- Hangs one side of a tilting camera cage from the yoke above it. One design should serve left and right.
- Datum: the tilt axis is z = 0; x runs sideways from the craft's middle.
- Yoke: a 3 mm plate, whose flat back the hanger lies against, with M2 clearance holes at (49.5, 36.8) and (57.5, 34.7). Screws come through from the yoke's front.
- Bearing housing: 13 mm round, on the tilt axis from x = 45.3 to 65. It has a notch 6.7 mm wide at x = 52.5, with its floor 2 mm behind the yoke's back, and M2 threads there at z = ±2.5.
- The cage turns inside x = 42.
- The yoke rolls 20 degrees each way about a fore-and-aft axis at z = 44; the hub's underside is at z = 60.5.
- Load: 22 N at the tilt axis, in any direction, in a hard landing.
- Yearly need: 600.

A flat piece can be turned over, so one laser-cut outline serves both sides. Its upper holes are tapped right through and take screws from either face.

The fore-and-aft load decides the section, because it bends the plate across its thickness. Two struts, 4.3 mm wide and 2 mm thick, have a modulus of 5.7 mm³; 22 N at 32 mm makes 123 MPa at their tops. 7075-T6 yields at about 500. The opening between the struts is 8.4 mm wide. Two millimetres also gives the M2 threads five turns.

The outline starts at x = 44.5, clear of the cage, and ends at 61.5. Its top slopes down to z = 37 at the outer corner, which at 20 degrees of roll is still about 2 mm from the hub. At the foot a 6.5 mm tab drops into the housing's notch, with 0.1 mm to spare on each side.

The part in build123d (millimetres):

```python
"""Hanger. Two struts side by side, tapped for the yoke's screws, with a tab for the tilt housing; turned over for the other side.
Drawn flat: y is the height, with the tilt axis at y = 57, and z is the thickness."""

from build123d import *

M2_CLEAR = 2.2
TILT_Z = 57
HANGER_T = 2
STRUT_IN, STRUT_OUT, STRUT_W, STRUT_TOP, STRUT_FOOT = 44.5, 61.5, 4.3, 89, 64.3
TAB_X = 52.5
TAB_W = 6.5
TAB_SCREWS = 5
TAB_END = TILT_Z - 5.5
SHOULDER = (99, 94)
HANGER_OUTLINE = [(STRUT_IN, SHOULDER[0], 2), (STRUT_OUT, SHOULDER[1], 3), (STRUT_OUT, STRUT_FOOT, 1), (TAB_X + TAB_W / 2, STRUT_FOOT, 0.5), (TAB_X + TAB_W / 2, TAB_END, 2),
                  (TAB_X - TAB_W / 2, TAB_END, 2), (TAB_X - TAB_W / 2, STRUT_FOOT, 0.5), (STRUT_IN, STRUT_FOOT, 1)]
HANGER_SCREWS = [(49.5, 93.8), (57.5, 91.7)]


def rounded_outline(corners):
    """A face through corners (x, y, radius)."""
    with BuildSketch(mode=Mode.PRIVATE) as sketch:
        with BuildLine():
            Polyline(*[c[:2] for c in corners], close=True)
        make_face()
        for x, y, radius in corners:
            if radius:
                fillet(sketch.vertices().sort_by_distance((x, y, 0))[0], radius)
    face = sketch.sketch.face()
    return face if face.normal_at().Z > 0 else -face


QUARTERS = [(1, 1), (-1, 1), (-1, -1), (1, -1)]
TAB_POINTS = [(sx * TAB_X, TILT_Z + sz * TAB_SCREWS / 2) for sx, sz in QUARTERS]

with BuildPart() as part:
    with BuildSketch():
        add(rounded_outline(HANGER_OUTLINE))
        with Locations(((STRUT_IN + STRUT_OUT) / 2, (STRUT_TOP + STRUT_FOOT + 3) / 2)):
            RectangleRounded(STRUT_OUT - STRUT_IN - 2 * STRUT_W, STRUT_TOP - STRUT_FOOT - 3, 1.5, mode=Mode.SUBTRACT)
        with Locations(*[p for p in TAB_POINTS if p[0] > 0]):
            Circle(M2_CLEAR / 2, mode=Mode.SUBTRACT)
        with Locations(*HANGER_SCREWS):
            Circle(1, mode=Mode.SUBTRACT)
    extrude(amount=HANGER_T)

result = part.part
```
